Between the shaft of a gimbal's pan motor and the spigot from which the gimbal hangs, one connecting piece is needed.

Datum: the shaft's end face, heights upward.
- Shaft: 24.985 across, standing 4 out of the motor's lid, which turns under this piece. It has four M3 threads, 8 deep, on a 19 mm circle at 45°.
- Spigot: a 60 mm flange with a 27 mm bore and four M3 clearance holes on a 50 mm circle, at 20°.
- Both must share one axis, so that the gimbal hangs central under its mount. Neither turns as the camera pans.
- A 3 mm video lead passes through the centre.
- Loads: 250 N of pull, 20 N m of bending and 2.2 N m of torque.

Dry outdoor use. Yearly need: 20.

Two round neighbours have to be centred on each other, which makes this a turned disc with a register on each side. I use 6061-T6, 60 mm across and 5 thick.

Below, a recess of 25.05, 1 deep, fits over the shaft. Its shallow depth leaves 3 mm of air to the turning lid. Above, a 26.95 mm boss rises 2 mm into the spigot's bore. A 10 mm hole passes the lead and leaves 2.8 of metal to the screw holes.

Screws from above go into the shaft, and the spigot's screws go into M3 threads through the 5 mm disc, so each joint is tightened in turn from the same side.

The small 19 mm circle takes the bending. Tipping about the shaft's edge in line with two opposite screws, the worst direction, 20 N m puts about 550 N on the farthest one, and the pull adds about 60, well within an M3's preload.

The model, in CadQuery:

```python
"""Pan flange. z = 0 is its underside, 1 below the shaft's end face."""

import math
import cadquery as cq

CLEAR = {2.5: 2.9, 3: 3.4, 4: 4.5, 5: 5.5}
LEAD = 0.4  # lead-in chamfers
TOAD_BORE = 27
TOAD_FLANGE_D = 60
TOAD_CIRCLE = 50
TOAD_CLOCK = 20
OUTPUT_T, PILOT = 5, 1
DRIVE_WAY = 10
DRIVE_BEARING = (25, 37, 7)  # 6805
PILOT_SEAT = DRIVE_BEARING[0] + 0.05
AXLE_CIRCLE = 19


def polar(r, angle):
    return (r * math.cos(math.radians(angle)), r * math.sin(math.radians(angle)))


def ring_of(circle, count, start=45):
    return [polar(circle / 2, start + 360 * k / count) for k in range(count)]


OUTPUT_OUT = [(TOAD_FLANGE_D / 2 - 1, 0), (TOAD_FLANGE_D / 2, 1), (TOAD_FLANGE_D / 2, OUTPUT_T), (TOAD_BORE / 2 - 0.025, OUTPUT_T), (TOAD_BORE / 2 - 0.025, OUTPUT_T + 1.6), (TOAD_BORE / 2 - LEAD, OUTPUT_T + 2)]
OUTPUT_IN = [(PILOT_SEAT / 2, 0), (PILOT_SEAT / 2, PILOT), (DRIVE_WAY / 2, PILOT), (DRIVE_WAY / 2, OUTPUT_T + 2)]

result = (
    cq.Workplane("XZ")
    .polyline([*OUTPUT_OUT, *OUTPUT_IN[::-1]])
    .close()
    .revolve(360, (0, 0), (0, 1))
    .copyWorkplane(cq.Workplane("XY", origin=(0, 0, OUTPUT_T + 2)))
    .pushPoints(ring_of(AXLE_CIRCLE, 4))
    .hole(CLEAR[3])
    .pushPoints(ring_of(TOAD_CIRCLE, 4, TOAD_CLOCK))
    .hole(3)
)
```
